Vices and clamps sit on this top member of a small cross table, which carries 3 kg and 50 N of cutting force among chips and oil. Measured from the M6 lead screw beneath it, the top is 19.5 mm up, flush with end plates 70 mm wide and 234 mm apart. A zinc slide guides it by a 60 degree male dovetail, 8 mm high and 60 mm wide, with its face 0.5 mm above the screw's axis and its middle 1.5 mm forward. The slide's top is 8 mm above that axis. Round the screw, a nut housing 21 mm wide reaches 5 mm up, and screw heads on one plate span 33.2 mm. Each plate has M3 screws at 21.5 mm either side, 5 mm up, and 2 mm dowels at 12.5 mm either side, 14.5 mm up. Clamps need T-slots 12 mm wide and 5 mm high with a 6 mm mouth. The yearly need is 2,000.

T-slots and a dovetail along 234 mm call for an extrusion. In 6063-T6 the die forms the slots and the screw channel, and milling is left for the top, pads, flanks and ends.

Three slots fit across 70 mm at 25 mm pitch. The 13 mm of metal between them takes the dowels, and 4 mm is left outside the outer slots. With 2.5 mm lips the slots are 7.5 mm deep. The table is 11 mm thick, so at least 3.5 mm remains under the outer slots and 4 mm between the middle slot and the screw channel.

That channel is 34.6 mm wide, 0.7 mm clear of the screw heads on each side, and its roof is 3 mm above the nut housing. The underside clears the slide by 0.5 mm, so only the 7 mm pads and the flanks touch. A groove of 5.5 x 1.2 mm runs along the front edge and leaves 2.8 mm beside the slot there. The whole is anodised against wear.

CAD program (build123d, mm):

```python
"""Table. Heights count from the underside of the cross table's base, so the lead screw beneath the table lies at y = 0, z = 23.5. X runs along that screw from the table's middle, and the front is at -y."""

import math
from build123d import *

Y_AXIS, X_AXIS = 12, 23.5  # heights of the lead screws
CORE = {3: 2.5, 4: 3.3, 6: 5}  # tap drills
LEAD_IN = 0.3
FLANK = 60
RUN = 1 / math.tan(math.radians(FLANK))  # a flank's run for each mm of height
DOVE_H = 8
DOVE_LAND = 0.6
PAD_W, LEDGE_DROP, CHANNEL_W = 7.3, 1, 34.6
PROFILE_R = 0.5
BASE_L = 150
BASE_FRONT = -83
RAIL_X = 2
PLATE_T = 8
TABLE_L, TABLE_W, TABLE_TOP, TABLE_T = 250, 70, 43, 11  # the length runs over the two flush end plates
PROFILE_L = TABLE_L - 2 * PLATE_T
TABLE_UNDER = TABLE_TOP - TABLE_T
SLIDE_Z = TABLE_UNDER - DOVE_H
SLIDE_W, SLIDE_Y, CHANNEL_TOP = 60, -1.5, 31.5  # dovetail and screw channel under the table
SLOT_PITCH, SLOT_W, SLOT_MOUTH, SLOT_H, SLOT_LIP = 25, 12, 6, 5, 2.5  # T-slots 12 x 6 x 5
SLOT_DEEP = SLOT_LIP + SLOT_H
RULE_Z, RULE_W, RULE_DEEP = 37, 5.5, 1.2  # groove for a rule in the front edge
END_SCREW_D = 3
PORTS = {"y": (RAIL_X, 44.6, 8.8), "x": (0, 43, 28.5)}  # middle, pitch and height of each pair, in the profile's section
PORT_THREAD, PORT_DEEP = 14, 17
DOWEL_D = 2
DOWEL_DEEP = 5
DOWEL_PRESS = 0.02
DOWELS = {"y": (RAIL_X, 42.2, 2.5), "x": (0, 25, 38)}
SIN_FLANK = math.sin(math.radians(FLANK))
DOWN = (Align.CENTER, Align.CENTER, Align.MAX)


def mirrored(half):
    """An outline that is symmetric about its second axis, from its right half."""
    return half + [(-u, v) for u, v in reversed(half)]


def rail(edge, side, face, way, stock):
    """One dovetail rail, from the root of its flank over the pad to the channel. way is 1 if the pad looks up."""
    tip, out = face + way * stock, stock / SIN_FLANK
    land = edge - side * DOVE_LAND * RUN
    return [(edge - side * (DOVE_H * RUN - out), face - way * DOVE_H), (land, face - way * (DOVE_LAND + out / RUN)), (land, tip),
            (edge - side * PAD_W, tip), (edge - side * PAD_W, face - way * LEDGE_DROP), (side * CHANNEL_W / 2, face - way * LEDGE_DROP)]


def table_outline(stock=0):
    """Corners (y, z) of the table's section, with stock on top, pads and flanks."""
    top, lip, floor, half = TABLE_TOP + stock, TABLE_TOP - SLOT_LIP, TABLE_TOP - SLOT_DEEP, TABLE_W / 2
    slot = mirrored([(SLOT_MOUTH / 2 + LEAD_IN, top), (SLOT_MOUTH / 2, TABLE_TOP - LEAD_IN), (SLOT_MOUTH / 2, lip), (SLOT_W / 2, lip), (SLOT_W / 2, floor)])
    slots = [(y + k * SLOT_PITCH, z) for k in (1, 0, -1) for y, z in slot]
    rule = [(-half, RULE_Z + RULE_W / 2), (RULE_DEEP - half, RULE_Z + RULE_W / 2), (RULE_DEEP - half, RULE_Z - RULE_W / 2), (-half, RULE_Z - RULE_W / 2)]
    front, rear = (rail(SLIDE_Y + side * SLIDE_W / 2, side, SLIDE_Z, -1, stock) for side in (-1, 1))
    return [(half, TABLE_UNDER), (half, top), *slots, (-half, top), *rule, (-half, TABLE_UNDER), *front,
            (-CHANNEL_W / 2, CHANNEL_TOP), (CHANNEL_W / 2, CHANNEL_TOP), *rear[::-1]]


def end_plane(axis, way, beyond=0):
    """The plane at one end of the Y or X profile, on its lead screw; way is the sign of the end."""
    if axis == "y":
        return Plane((0, BASE_FRONT + BASE_L / 2 + way * (BASE_L / 2 + beyond), Y_AXIS), (-way, 0, 0), (0, way, 0))
    return Plane((way * (PROFILE_L / 2 + beyond), 0, X_AXIS), (0, way, 0), (way, 0, 0))


def on_end(holes, axis, way):
    """A pair of holes of a profile's section, in the plane of one end."""
    middle, pitch, z = holes[axis]
    turn, height = (-way, Y_AXIS) if axis == "y" else (way, X_AXIS)
    return [(turn * middle + side * pitch / 2, z - height) for side in (-1, 1)]


def end_holes(axis):
    """Tapped holes and dowel holes in both ends of a profile."""
    with BuildPart() as holes:
        for way in (-1, 1):
            with Locations(end_plane(axis, way)):
                with Locations(*on_end(PORTS, axis, way)):
                    Cylinder(END_SCREW_D / 2, PORT_THREAD, align=DOWN)
                    Cylinder(CORE[END_SCREW_D] / 2, PORT_DEEP, align=DOWN)
                with Locations(*on_end(DOWELS, axis, way)):
                    Cylinder((DOWEL_D - DOWEL_PRESS) / 2, DOWEL_DEEP, align=DOWN)
    return holes.part


with BuildPart() as table:
    with BuildSketch(Plane.YZ) as section:
        Polygon(*table_outline(), align=None)
        fillet(section.vertices().filter_by(lambda v: abs(v.X) in (TABLE_W / 2, CHANNEL_W / 2) or v.Y == TABLE_TOP - SLOT_DEEP), PROFILE_R)
    extrude(amount=PROFILE_L / 2, both=True)
    add(end_holes("x"), mode=Mode.SUBTRACT)

result = table.part
```
